- Closes the nose of a site carrier and lets the front motors' cooling air out.
- Datum: chassis front face, centreline, floor.
- Two steel cheeks carry it. Their front faces lie 43 ahead, their outsides at ±265, and they stand from height 247 to 474. M4 threads at ±251, heights 260, 420 and 447.
- A bumper bolts on in front, through the panel into the cheeks: M5 at ±234 and ±251, height 394. The cheeks take its load.
- The bumper's sensor cable passes at the centre, height 391.
- The plate below ends at height 242.5; a lamp unit starts at 495. The chassis opening behind reaches up to 452. The plate below holds the mains inlet, with its terminals in that opening. Above the chassis a cowl rises flush with its front face, and rain runs down it.
- 128 m³/h of air must leave. Rain and wheel spray must not blow in.
- 40 a year.

Air has to get out where rain can't get in, and that means downward. I fold the panel as a channel, 530 wide and 235 high, with top and bottom flanges 44.5 deep that reach back to within 0.5 of the chassis. The top flange is a roof. The bottom one carries the vents.

Folded sheet alone doesn't make the roof tight. Rain from the cowl would run through the 0.5 gap behind it and drip from the top of the chassis opening towards the mains inlet. Another 2 mm lies between each flange and the cheeks' ends, where rain and spray could blow in. So I have these joints sealed once the panel is screwed on, before the front wheels get in the way. A bead of neutral silicone 5 wide closes the roof's rear joint over its full 530, and the same silicone fills the four gaps at the cheeks. The vents stay open. Whoever takes the panel off has to cut the silicone and lay it afresh.

There are 36 slots of 28 × 8, about 7,600 mm² in all, so 128 m³/h leaves at 4.7 m/s. Four millimetres of metal stay between slots.

The material is 2 mm 5052 sheet, laser-cut, folded and anodised. It bends without cracking, and the cheeks do the carrying. Six M4 screws hold the panel to the cheeks. The four M5 holes let the bumper clamp through it, so its load goes straight into the steel. An 8 mm hole passes the sensor cable with a bushing.

The model, in build123d:

```python
"""Front panel."""

from build123d import *

SIDES = (-1, 1)
UP = (0, 0, 1)
REAR = (0, 1, 0)
RIGHT = (1, 0, 0)
CLEAR = {2: 2.5, 3: 3.4, 4: 4.5, 5: 5.5, 6: 6.6, 8: 9, 10: 11, 20: 21}  # clearance holes
SKIN = 2
BODY_HALF = 265
NOSE_DEPTH = 45
NOSE_BOTTOM = 243
NOSE_TOP = 478
NOSE_SCREW_X, NOSE_SCREW_Z = 251, (260, 420, 447)
NOSE_VENTS, NOSE_VENT = range(-210, 211, 12), (28, 8)
LEAD_HOLE = 8
BUMPER_SCREW_X = (234, 251)
BUMPER_SCREW_Z = 394
EDGE_Z = 391


def at(point, z=UP, x=None):
    """A place at a point, with its z axis, and its x axis if that matters."""
    return Location(Plane(point, x_dir=x or (REAR if abs(Vector(z).normalized().X) > 0.9 else RIGHT), z_dir=z))


def across(axis, level=0):
    """The sketch plane across an axis: (y, z) for X, (x, z) for Y, (x, y) for Z."""
    return {"X": Plane.YZ.offset(level), "Y": Plane.XZ.offset(-level), "Z": Plane.XY.offset(level)}[axis]


def outline(corners, plane=Plane.XY):
    """A polygon; a third number rounds that corner."""
    with BuildSketch() as shape:
        with BuildLine():
            Polyline(*[c[:2] for c in corners], close=True)
        make_face()
        for u, v, *radius in corners:
            if radius and radius[0]:
                fillet(shape.vertices().sort_by_distance((u, v, 0))[0], radius[0])
    return shape.sketch.moved(plane.location)


def prism(axis, start, end, corners, mode=Mode.ADD):
    way = {"X": RIGHT, "Y": REAR, "Z": UP}[axis]
    extrude(outline(corners, across(axis, min(start, end))), abs(end - start), dir=way, mode=mode)


def rods(d, points, way, length, mode=Mode.ADD):
    with Locations(*[at(p, way) for p in points]):
        Cylinder(d / 2, length, align=(Align.CENTER, Align.CENTER, Align.MIN), mode=mode)


def holes(d, points, way, depth):
    rods(d, points, way, depth, Mode.SUBTRACT)


def pierce(d, axis, start, end, spots):
    """Holes along an axis, at spots of the plane across it."""
    holes(d, [across(axis, min(start, end)).from_local_coords(s) for s in spots], {"X": RIGHT, "Y": REAR, "Z": UP}[axis], abs(end - start))


def slots(plane, spots, length, width, depth, turn=0):
    with BuildSketch() as cut:
        with Locations(*spots):
            SlotOverall(length, width, rotation=turn)
    extrude(cut.sketch.moved(plane.location), depth, both=True, mode=Mode.SUBTRACT)


def fold(axis, start, end, line, thick, radii=None):
    """Sheet folded along an axis. line is one of its faces; the metal lies to its left. radii: inside radius of each bend."""
    line = [Vector(p) for p in line]
    ways = [(b - a).normalized() for a, b in zip(line, line[1:])]
    lefts = [Vector(-w.Y, w.X) for w in ways]
    near, far = [(line[0], 0)], [(line[0] + lefts[0] * thick, 0)]
    for k, r in enumerate(radii or [thick] * (len(line) - 2)):
        turns_left = ways[k].cross(ways[k + 1]).Z > 0
        near.append((line[k + 1], r + thick * turns_left))
        far.append((line[k + 1] + (lefts[k] + lefts[k + 1]) * (thick / (1 + lefts[k].dot(lefts[k + 1]))), r + thick * (not turns_left)))
    ends = [(line[-1], 0), (line[-1] + lefts[-1] * thick, 0)]
    prism(axis, start, end, [(p.X, p.Y, r) for p, r in near + ends + far[::-1]])


def pairs(spots):
    return [(s * u, v) for u, v in spots for s in SIDES]


face = ("Y", -NOSE_DEPTH, SKIN - NOSE_DEPTH)
with BuildPart() as panel:
    fold("X", -BODY_HALF, BODY_HALF, [(-0.5, NOSE_TOP), (-NOSE_DEPTH, NOSE_TOP), (-NOSE_DEPTH, NOSE_BOTTOM), (-0.5, NOSE_BOTTOM)], SKIN)  # once it is fitted, silicone closes the roof's rear joint and the gaps at the cheeks
    pierce(CLEAR[4], *face, pairs([(NOSE_SCREW_X, z) for z in NOSE_SCREW_Z]))
    pierce(CLEAR[5], *face, pairs([(x, BUMPER_SCREW_Z) for x in BUMPER_SCREW_X]))
    pierce(LEAD_HOLE, *face, [(0, EDGE_Z)])
    slots(across("Z", NOSE_BOTTOM), [(x, SKIN - NOSE_DEPTH / 2) for x in NOSE_VENTS], *NOSE_VENT, SKIN, 90)

result = panel.part
```
